An engine stand's position tracker hangs on an angle bracket at the front end of a box tube, and this piece closes that tube and holds the bracket. The tube is 100 mm wide and 150 mm high with a 10 mm wall; from the middle of its end, the bracket's two M6 screws lie 12 mm inboard and 23 mm down, and 15 mm outboard and 22 mm up, and they come from the front through 6 mm of bracket. Bracket and tracker together weigh under 5 kg, with their weight about 135 mm ahead of the tube; the stand is outdoors all year, nobody can reach inside the tube, and 40 pieces a year are needed.

Nobody can hold a nut inside the closed tube, so the cap itself has to carry the threads. A 6 mm plate gives an M6 screw one diameter of thread. The hanging weight pulls on the upper screw with only about 50 N x 135 / 45 = 150 N.

The plate is 96 x 146 mm, 2 mm inside the tube's edge all round. That step takes a fillet weld, which shuts the weather out of the joint. The two threads run right through into the tube, and water can creep along them, so the screws go in with thread sealant. The corners are rounded to 12 mm to stay within the tube's own.

Both holes lie over the tube's 80 x 130 mm opening, so longer screws can run through without meeting the wall.

The outline is cut by laser from S355. The holes are drilled and tapped after welding, so the heat doesn't spoil the threads, and the piece is painted with the tube.

CAD program (OpenSCAD, mm):

```openscad
// Tracker cap.

$fn = 96;

BEAM = [100, 150, 8];
THIN = 6;
CRADLE_Z = 533;
CRADLE_MID = CRADLE_Z + BEAM[1] / 2;
OUTRIGGER_Y = 1081;
TRACKER_AT = [140, 991, 562];
TRACKER_LEAN = 31;
ARM_BOLTS = [[55, 60], [55, 112]];

// (y, z) of the tracker's two screws, from the middle of the outrigger's end.
function arm_bolts() = [
    for (bolt = ARM_BOLTS) [
        TRACKER_AT[1] + bolt[0] * cos(TRACKER_LEAN) + bolt[1] * sin(TRACKER_LEAN) - OUTRIGGER_Y,
        TRACKER_AT[2] - bolt[0] * sin(TRACKER_LEAN) + bolt[1] * cos(TRACKER_LEAN) - CRADLE_MID
    ]
];

module make_tracker_cap() {
    rotate([90, 0, 0])
        linear_extrude(height = THIN, center = true)
            difference() {
                offset(r = 12)
                    offset(delta = -12)
                        square([BEAM[0] - 4, BEAM[1] - 4], center = true);
                for (place = arm_bolts())
                    translate(place)
                        circle(d = 6);
            }
}

make_tracker_cap();
```
